Inside a spring balancer, this piece passes the force of a compression spring to the end of a pull rod. The spring is 16 mm outside and 13.6 mm inside and pushes with 12 to 33 N; the rod runs through it, is 9 mm across, and ends flush with the spring in a flat face with a central M3 thread. All this moves some 17 mm in a plastic bore at least 22.9 mm wide, which the piece may touch but must not scrape, with 4.7 mm free behind the spring's end for the piece and whatever holds it; 3,000 a year, dry indoor use.

A flat disc does the whole job. I cut it by laser from 2 mm acetal sheet: at 3,000 a year so plain a shape does not need a mould, and acetal slides on a plastic bore without scraping if the spring leans.

At 20 mm across it reaches 2 mm past the spring all round and stays about 1.5 mm clear of the bore. The 3.4 mm hole takes an M3 button-head screw into the rod.

The spring pushes at 7.4 mm radius and the screw's head holds at 2.85 mm. That gives 33 x 4.55 = 150 N mm, spread over 18 mm of circumference: about 13 MPa in a 2 mm disc, far below what acetal bears. Disc and head together take 3.65 mm of the 4.7 mm available.

The model, in CadQuery:

```python
"""Balancer piston."""

import cadquery as cq

CLEAR = {1.6: 1.9, 1.7: 2, 2: 2.4, 2.2: 2.6, 2.9: 3.3, 3: 3.4}

PISTON_T = 2
PISTON_D = 20

result = (
    cq.Workplane("XY")
    .circle(PISTON_D / 2)
    .circle(CLEAR[3] / 2)
    .extrude(PISTON_T)
)
```
